Design the lower length of a robot's mast. It stands between two sockets bored to 30.3 mm, in which it is bonded. Measured from its lower end, the bottom socket covers the first 80 mm and the top one runs from 584 mm to its end stop at 650 mm. An M4 screw enters each socket from the right, at 68 mm and 626 mm, and must key the part without reaching the leads inside, which need a clear bore of 25 mm. The worst load is a fore-and-aft push of 39 N, 1207 mm above the lower end. The mast is in plain view indoors and should be light. One hundred are made each year.

Drawn 30 × 1.5 mm tube in 6063-T6 fits the sockets with 0.15 mm of adhesive all round and leaves a 27 mm bore for the leads. It only needs sawing to 650 mm, two drilled holes and grey anodising.

The bending is greatest at the mouth of the bottom socket: 39 N × 1127 mm = 44 N m. On a section modulus of 912 mm³ that gives 48 MPa, well inside this alloy's strength. Over the free 504 mm the tube bends by about 1° under the same push. It weighs 134 mm² × 650 mm × 2.7 g/cm³ = 236 g.

The two 4.2 mm key holes go through one wall only. They lie on the right, near the neutral axis of fore-and-aft bending, and inside the sockets.

CAD program (FreeCAD, mm):

```python
"""Lower tube."""

import FreeCAD as App
import Part
from FreeCAD import Vector

RIGHT = Vector(1, 0, 0)
MAST_D = 30
MAST_WALL = 1.5
LOWER_TUBE = (126, 776)
SOCKET_KEY = 194
LOWER_KEY = 752
KEY_HOLE = 4.2

LOWER_TUBE_KEYS = [Vector(MAST_D / 2, 0, z - LOWER_TUBE[0]) for z in (SOCKET_KEY, LOWER_KEY)]


def holes(seats, d, depth):
    # Each cutter runs 1 mm out past the tube's surface
    return [Part.makeCylinder(d / 2, depth + 1, seat - RIGHT * depth, RIGHT) for seat in seats]


ends = LOWER_TUBE
keys = LOWER_TUBE_KEYS
length = ends[1] - ends[0]

tube = Part.makeCylinder(MAST_D / 2, length)
tube = tube.cut(Part.makeCylinder(MAST_D / 2 - MAST_WALL, length))
for hole in holes(keys, KEY_HOLE, 2 * MAST_WALL):
    tube = tube.cut(hole)

result = tube
Part.show(result)
```
